A robot vacuum's suction fan, 190 g, must not touch the chassis directly, or the whole floor pan hums. The same soft piece is used in two places, so 400,000 a year are needed. In the first it lies in a square recess, 14.6 mm wide and 0.7 mm deep, under the fan's round casing of 29 mm radius. The casing's lowest line runs 1.3 mm above the recess's floor. In the second it sits between a flat cap on the fan's back, 32 mm across, and an upright wall about 1.5 mm away, and takes the light steady push of a gasket at the fan's front. It is dry and warm there.

One piece has to suit a 1.3 mm gap under a curve and a 1.5 mm gap between flats. Foam sheet 2 mm thick is squeezed by 0.7 mm in the first and about 0.5 mm in the second, so it stays in touch in both without going solid.

It is 14 mm square, which drops into the recess with 0.3 mm all round and lies well inside the cap. Under the casing, the curve touches it over about 12.7 mm of its width. The fan's weight gives 1.9 N / (14 × 12.7 mm) = 11 kPa, a light load for foam.

A steel-rule die cuts it from sheet. The corners are rounded to 1 mm to suit the recess, and the square has no wrong way round.

The part in build123d (millimetres):

```python
"""Fan pad. One carries the fan on the deck, and one behind it takes the thrust of the filter's gasket to the chassis."""

from build123d import *

DRAFT = 0.6
FAN_PAD = 14


def rect(x0, x1, y0, y1, r=0):
    with BuildSketch() as s, Locations(((x0 + x1) / 2, (y0 + y1) / 2)):
        RectangleRounded(abs(x1 - x0), abs(y1 - y0), r) if r else Rectangle(abs(x1 - x0), abs(y1 - y0))
    return s.sketch


def faces_of(sketches):
    return [f for s in (sketches if isinstance(sketches, list) else [sketches]) for f in s.faces()]


def prisms(sketches, z0, z1, lean=DRAFT, on=Plane.XY):
    """Each face of the sketches, extruded from z0 to z1 above the plane and drafted to narrow toward z1 (to widen, if lean is negative)."""
    made = []
    for face in faces_of(sketches):
        with BuildPart() as p:
            extrude(Pos(0, 0, z0) * face, abs(z1 - z0), dir=(0, 0, z1 - z0))
            if lean:
                draft(p.faces().sort_by(Axis.Z)[1:-1], Plane.XY.offset(z0), lean if z1 > z0 else -lean)
        made.append(on.location * p.solid())
    return made


def pad(sketches, z0, z1, lean=DRAFT, on=Plane.XY):
    add(prisms(sketches, z0, z1, lean, on))


def fan_pad_plan(more=0):
    half = FAN_PAD / 2 + more
    return rect(-half, half, -half, half, 1 + more)


with BuildPart() as p:
    pad(fan_pad_plan(), 0, 2, 0)

result = p.part
```
